A gantry's beam rests on long arms that reach forward from the tops of their posts. A strut is wanted in the corner under each arm.

Datum: the corner where the arm's underside meets the post's front face. Both are faces of square tubes, 200 wide, with walls of 8 and corners rounded to 16.
- Moment in the arm at the post's face: 28 kN m, pressing the arm down
- A moving head passes in front of the post. From 20 to 80 below the arm its end comes within 297 of the post's face; from 305 down, within 157
- The insides of both tubes are out of reach
- 120 a year

The passing head sets the shape. A strut at 45° that starts 290 out would reach only 290 down the post. At 30° from the post it reaches 502 down and still clears the head, by 18 near the arm and 43 lower down.

I take box tube 150 x 100 x 3 in S355, sawn to a mitre at each end. The long face is 580. The tube is 150 wide on faces of 200, which leaves 25 each side. The rounded corners take 16 of that, so the fillets have 9 of flat face, enough for legs of about 4.

As an upper limit, let the strut carry the whole moment. Its middle line meets the arm 232 from the post, so it pushes with 28 / 0.232 / cos 30° = 139 kN. On about 1440 mm² that is 97 MPa.

Its narrower width loads the arm's face between the side walls, so the arm needs a thick wall there.

CAD program (build123d, mm):

```python
"""Leg knee, drawn upright: Z runs along the tube from its end on the arm to its end on the post.

The long face lies at y = -50. Its end at z = 0 meets the arm 290 from the brief's corner.
"""

import math
from build123d import *

def both(half):
    return (-half, half)


BRACE_TUBE = (150, 100, 3)
BRACE_ANGLE = 30
KNEE_RUN = 290
RIGHT = (1, 0, 0)
BACK = (0, 1, 0)
UP = (0, 0, 1)
CUT = Mode.SUBTRACT


def pull(sketch, axis, span, mode=Mode.ADD):
    low, high = sorted(span)
    plane, way = {"X": (Plane.YZ.offset(low), RIGHT), "Y": (Plane.XZ.offset(-low), BACK), "Z": (Plane.XY.offset(low), UP)}[axis]
    extrude(plane * sketch.sketch, amount=high - low, dir=way, mode=mode)


def prism(axis, corners, span, mode=Mode.ADD):
    with BuildSketch(mode=Mode.PRIVATE) as outline:
        Polygon(*corners, align=None)
    pull(outline, axis, span, mode)


def tube(axis, section, span):
    """Cold-formed box section, EN 10219."""
    width, height, wall = section
    with BuildSketch(mode=Mode.PRIVATE) as outline:
        RectangleRounded(width, height, 2 * wall)
        RectangleRounded(width - 2 * wall, height - 2 * wall, wall, mode=CUT)
    pull(outline, axis, span)


run = KNEE_RUN

slope, depth = math.radians(BRACE_ANGLE), BRACE_TUBE[1]
length = run / math.sin(slope)
with BuildPart() as strut:
    tube("Z", BRACE_TUBE, (0, length))
    prism("X", [(-depth / 2, 0), (depth / 2, 0), (depth / 2, depth * math.tan(slope))], both(BRACE_TUBE[0]), CUT)
    prism("X", [(-depth / 2, length), (depth / 2, length - depth / math.tan(slope)), (depth / 2, length)], both(BRACE_TUBE[0]), CUT)

result = strut.part
```
